- Holds the end of a gearmotor's torque arm at its distance from a steel plate.
- Datum: the plate's outer face, with an M8 thread 12 mm deep.
- A rubber bush with a steel sleeve, 8.2 mm bore and 12 mm outside, begins 34 mm from the datum and is 16 mm long. The same M8 x 60 screw runs through it.
- The arm's near face is 38 mm from the datum, and it moves a little on its rubber.
- Load: about 350 N sideways at the bush's middle, from motor torque and the motor's weight; it reverses in part at each stop.
- Indoors, sometimes damp.
- One per stand, 200 a year.

A plain sleeve under the long screw does this job: 34 mm long, 20 mm outside, bored 8.5 mm. It ends 4 mm short of the arm, so the arm can move freely.

What matters is that the foot never rocks. The load bends it with 350 N x 42 mm = 14.7 Nm. A ring of 20 by 8.5 mm stays closed on the plate while the screw pulls with more than about 5 kN, which M8 gives easily. In the sleeve itself the load makes only 19 MPa. The screw's pull, say 16 kN on 257 mm², adds 62 MPa, about 81 MPa in all. The outer end bears more, as the bush's steel sleeve meets it only on a ring of 12 by 8.5 mm: 16 kN on 56 mm² is 284 MPa, and the load's bending, 350 N x 8 mm, adds 22 MPa. Cold-drawn free-cutting steel yields at about 375 MPa, so the 306 MPa there still holds.

Free-cutting steel suits a lathe: drill, part off, then face to length so that both ends are square. Zinc plating keeps off rust.

The model, in FreeCAD:

```python
"""Motor post."""

import FreeCAD as App
import Part
from FreeCAD import Vector

DECK_W = 550
UNIT_H = 40
HOLLOW_IN = 4
ARM_T = 8
ARM_BUSH = (8.2, 16, 16)
POST_D = 20
POST_BORE = 8.5
GEARBOX_Y = DECK_W + UNIT_H + 2 + HOLLOW_IN
POST_L = GEARBOX_Y - (ARM_T + ARM_BUSH[2]) / 2 - DECK_W


def ring(bore, outside, length):
    return Part.makeCylinder(outside / 2, length).cut(Part.makeCylinder(bore / 2, length))


result = ring(POST_BORE, POST_D, POST_L)
Part.show(result)
```
